Here is the cover for the electronics side of a cabinet drive. Datum: front right bottom corner; x right, y back, z up, in mm.

- Heat sink: plate at x = -57, z = 0 to 220; back wall from y = 191. Barbed lugs on its top and bottom edges, y = 113 to 124, catch at x = -53.5. Back rails reach x = -19 at z = 217.25 and 2.75.
- Front cover: meets you at y = 30. Its 12 wide tongues catch at y = 33 on the right wall (z = 41.5 and 178.5), and at y = 35 at top and bottom (x = -30).
- Control board: x = -7 to -5.4, z = 7 to 187, back edge y = 128; steady its top and bottom edges.
- Capacitor board: y = 142 to 189, gives off heat to the right.
- Fixing screws in the back wall at (-5.5, 214.5), reached from the front by a leaning driver, and (-11, 5.5).

The next device starts at x = 5. Keep fingers out. 5,000 a year.

Three walls have to close on a flat plate, so I mould a channel in PC-ABS V0, 2.2 mm thick, that pushes on from the right. Slides form the slots at top and bottom.

Warm air rises through two rows of slots in the roof, with matching inlets in the floor. Beside the capacitor board the right wall has four rows of seven slots, 3 mm wide.

At top and bottom a tab reaches over the plate and snaps on its lug. A 0.8 mm slit on each side frees the tab, but it is too short to bend alone: the lug's barb lifts it 1.2 mm only 6.6 mm from the slits' ends, which would strain it by 1.5 x 2.2 x 1.2 / 6.6² = 9%. So the roof and the floor spring open with their tabs; they reach 53 mm from the right wall to the catch, and their strain stays well under 1%. Openings further forward take the front cover's four tongues.

Two inside ribs embrace the control board's top and bottom edges with about 0.2 mm to spare, so a cable can push the board up or down no further than that.

The top right edge is hollowed from y = 106 backwards, up to about 11.4 mm deep, and leads the driver to the upper screw. A notch in the floor passes the lower screw's head.

CAD program (CadQuery, mm):

```python
"""Shell."""

import cadquery as cq

DRIVE_W, DRIVE_D, DRIVE_H = 111, 196, 220
WALL, SEAM, BACK_Y = 2.2, 30, 191  # plastic walls; front and rear end of the shell
SINK_X = -62
DECK_X = -57
EAR_IN = 5.5
FOOT_SLOT_XS = (EAR_IN - DRIVE_W, -11)  # open slots at the foot of the heat sink's back wall; they drop over two screws set beforehand, of which the left one is then screwed tight, as are the two upper screws
MODULE = (45, 107.5, 17)
MODULE_X = -56
BARB_L = 3.5
GUIDE_Y, GUIDE_T, GUIDE_TIP = (60, 126), 1.5, -9  # two ribs of the shell embrace the control board
SHELL_TAB, SHELL_CATCH, TAB_SLIT, TAB_ROOT = (109, 128), -53.5, 0.8, -47
SLOT_W = 2.8
TOP_SLOT_YS = [48.5 + 6.1 * k for k in range(23) if k != 6]
VENTS, VENT_Y, VENT_PITCH, VENT_ROWS = 7, 143.8, 7.2, ((17, 50.5), (59.5, 105), (115, 160.5), (169.5, 203))
SCOOP = ((106, -0.5), (118, 4), (131, 7.4), (146, 9.8), (166, 11.1), (195, 11.5))  # y and depth of the way to the upper fixing screw
SPARE_FIELD, FIELD_DEPTH = (55, 106, 48, 68), 0.3  # a sunk field for a second label
TONGUE_W = 12
CATCH_Y = 33
SIDE_TONGUE_ZS, END_TONGUE_X = (41.5, 178.5), -30
POWER_T = 2
SPACER_L = 30
POWER_X = MODULE_X + MODULE[2]
CONTROL_X, CONTROL_BOARD = POWER_X + POWER_T + SPACER_L, (12.5, 128, 7, 187)


def block(x0, x1, y0, y1, z0, z1):
    """A box between two corners."""
    return cq.Workplane("XY", origin=(x0, y0, z0)).box(x1 - x0, y1 - y0, z1 - z0, centered=False)


def cast_wall(face, plan):
    """A wall or rib that is drawn along x, from its drafted outlines in x, z and in x, y."""
    wall = cq.Workplane("XZ").polyline(face).close().extrude(-DRIVE_D - 5)
    return wall.intersect(cq.Workplane("XY").polyline(plan).close().extrude(DRIVE_H))


def scoop(grow=0):
    """The hollow along the top right edge that leads a driver to the upper fixing screw."""
    sections = []
    for y, depth in SCOOP:
        d, radius = depth + grow, round(0.5 * depth + 1 + grow, 2)
        points = [(6, DRIVE_H + 6), (-d, DRIVE_H + 6), (-d, DRIVE_H - 0.95 * d), (6, DRIVE_H - d - 0.3)]
        wire = cq.Wire.makePolygon([cq.Vector(x, y, z) for x, z in points], close=True)
        corner = min(wire.Vertices(), key=lambda v: v.X + v.Z)
        sections.append(wire.fillet2D(radius, [corner]))
    return cq.Workplane(obj=cq.Solid.makeLoft(sections))


def scoop_depth(y):
    return max([0] + [a[1] + (b[1] - a[1]) * (y - a[0]) / (b[0] - a[0]) for a, b in zip(SCOOP, SCOOP[1:]) if a[0] <= y < b[0]])


def shell_room():
    """What lies inside the shell, from beyond its open side."""
    room = (
        cq.Workplane("XZ")
        .polyline([(DECK_X - 50, WALL - 0.5), (-WALL, WALL + 0.55), (-WALL, DRIVE_H - WALL - 0.55), (DECK_X - 50, DRIVE_H - WALL + 0.5)])
        .close()
        .extrude(-BACK_Y - 3)
        .edges("|Y and >X")
        .fillet(1)
    )
    return room.cut(scoop(WALL + 0.3))


def make_shell():
    edge, top = DECK_X + 0.1, DRIVE_H
    shell = (
        block(edge, 0, SEAM, BACK_Y, 0, top)
        .edges("|Y and >X")
        .fillet(1)
        .union(block(SINK_X + 0.3, edge, *SHELL_TAB, 0, top))
        .cut(shell_room())
        .cut(scoop())
    )
    for z in (top - 3, 0):
        slots = cq.Workplane("XY", origin=(0, 0, z))
        for y in TOP_SLOT_YS:
            by_tab = SHELL_TAB[0] - 2 < y < SHELL_TAB[1] + 7
            inner_end = -3.5 - (scoop_depth(y + 2) if z else 0)
            for a, b in ((-44 if by_tab else -49, -33), (-26.3, inner_end)):
                slots = slots.pushPoints([((a + b) / 2, y)]).slot2D(b - a, SLOT_W)
        shell = shell.cut(slots.extrude(3))
        shell = shell.cut(block(SHELL_CATCH - 0.1, SHELL_CATCH + BARB_L + 0.4, SHELL_TAB[0] + 3.7, SHELL_TAB[1] - 3.7, z, z + 3))
        for y in (SHELL_TAB[0] - TAB_SLIT, SHELL_TAB[1]):
            shell = shell.cut(block(edge, TAB_ROOT, y, y + TAB_SLIT, z, z + 3))
        shell = shell.cut(block(END_TONGUE_X - TONGUE_W / 2 - 0.4, END_TONGUE_X + TONGUE_W / 2 + 0.4, CATCH_Y + 1.9, CATCH_Y + 2 + BARB_L, z, z + 3))

    vents = cq.Workplane("YZ")
    for a, b in VENT_ROWS:
        vents = vents.pushPoints([(VENT_Y + VENT_PITCH * k, (a + b) / 2) for k in range(VENTS)]).slot2D(b - a, 3, 90)
    shell = shell.cut(vents.extrude(-WALL))
    for z in SIDE_TONGUE_ZS:
        shell = shell.cut(block(-WALL, 0, CATCH_Y - 0.1, CATCH_Y + BARB_L, z - TONGUE_W / 2 - 0.4, z + TONGUE_W / 2 + 0.4))
    foot_slot = block(FOOT_SLOT_XS[1] - 6, FOOT_SLOT_XS[1] + 6, BACK_Y - 5, BACK_Y + 2, 0, 3).edges("|Z").fillet(1)
    shell = shell.cut(foot_slot)  # passes a fixing screw's head

    for z, way in ((CONTROL_BOARD[2], -1), (CONTROL_BOARD[3], 1)):
        shell = shell.union(
            cast_wall(
                [(x, z + way * v) for x, v in ((-WALL, 0.1), (CONTROL_X, 0.2), (GUIDE_TIP, 0.6), (GUIDE_TIP, GUIDE_T), (-WALL, GUIDE_T + 0.15))],
                [(-WALL, GUIDE_Y[0]), (GUIDE_TIP, GUIDE_Y[0] + 0.5), (GUIDE_TIP, GUIDE_Y[1] - 0.5), (-WALL, GUIDE_Y[1])],
            )
        )
    shell = shell.cut(block(-FIELD_DEPTH, 0, *SPARE_FIELD).edges("|X").fillet(1.5))
    for y in (46, 54):  # two short slots behind the front cover's display
        shell = shell.cut(block(-WALL, 0, y - 2, y + 2, 191, 203))
    return shell


result = make_shell()
```
